This piece passes the force of a shock absorber's spring into the upper eye. The datum is the lower face of the eye's boss, 16 mm across, against which the piece is clamped by a nut from below, 14 mm across flats. A 10 mm threaded rod runs through all three. The spring is of 9 mm wire, 38 mm inside and 56 mm outside, and its flat upper end must rest 8 mm above the datum, round the boss. The piece should keep the spring from wandering more than 4 mm off the axis. Fork cheeks come down to 16 mm above the datum. The spring pushes up with 450 to 6,000 N. The place is wet and muddy, and 100,000 a year are wanted.

The spring's end lies above the face that takes its force, so the seat has to be a dish. It is drawn from 3 mm S355 sheet, pierced and trimmed, then zinc plated.

The floor is clamped between boss and nut, with a 10.5 mm hole for the rod. The wall slopes out to a flange of 54 mm, whose underside is 11 mm above the floor's underside, which puts it at the 8 mm asked. The flange's top is at 11 mm, 5 mm short of the fork. Inside radii of 2.5 mm are less than the sheet's thickness, too sharp for the draw itself. So the dish is drawn with radii of about 6 mm and then restruck to 2.5 mm, in the cold-forming grade S355MC. That leaves a flat floor of about 20 mm for the boss.

The sloping wall reaches into the 38 mm coil and holds it within about 3 mm of the axis. At the boss's edge the shear is 6,000 / (π × 16 × 3) = 40 MPa. The floor also bends there, and a press test on samples should prove it.

The model, in CadQuery:

```python
"""Spring seat. z points up from the floor's underside, 3 mm below the datum on the boss."""

import math

import cadquery as cq

FLANGE_D = 54
DISH_D, DISH_MOUTH, DISH_DEPTH, DISH_T, DISH_R, DISH_HOLE = 30, 35, 11, 3, 2.5, 10.5
hole = DISH_HOLE
rim = FLANGE_D

middle, flange = DISH_T / 2, DISH_DEPTH + DISH_T / 2
foot, mouth = DISH_D / 2 - middle, DISH_MOUTH / 2 - middle

# half the sheet thickness, mitred at the bends
bend = math.atan2(flange - middle, mouth - foot)
miter = middle * math.tan(bend / 2)

shell = (
    cq.Workplane("XZ")
    .polyline([
        (hole / 2, 0),
        (foot + miter, 0),
        (mouth + miter, DISH_DEPTH),
        (rim / 2, DISH_DEPTH),
        (rim / 2, DISH_DEPTH + DISH_T),
        (mouth - miter, DISH_DEPTH + DISH_T),
        (foot - miter, DISH_T),
        (hole / 2, DISH_T),
    ])
    .close()
    .revolve(360, (0, 0, 0), (0, 1, 0))
)

# inside of the bends
shell = (
    shell.edges("%CIRCLE")
    .filter(lambda e: hole / 2 + 0.1 < e.radius() < rim / 2 - 0.1
            and DISH_T - 0.1 < e.Center().z < DISH_DEPTH + 0.1)
    .fillet(DISH_R)
)

# outside of the bends
shell = (
    shell.edges("%CIRCLE")
    .filter(lambda e: hole / 2 + 0.1 < e.radius() < rim / 2 - 0.1
            and (e.Center().z < 0.1 or e.Center().z > DISH_DEPTH + DISH_T - 0.1))
    .fillet(DISH_R + DISH_T)
)

result = shell
```
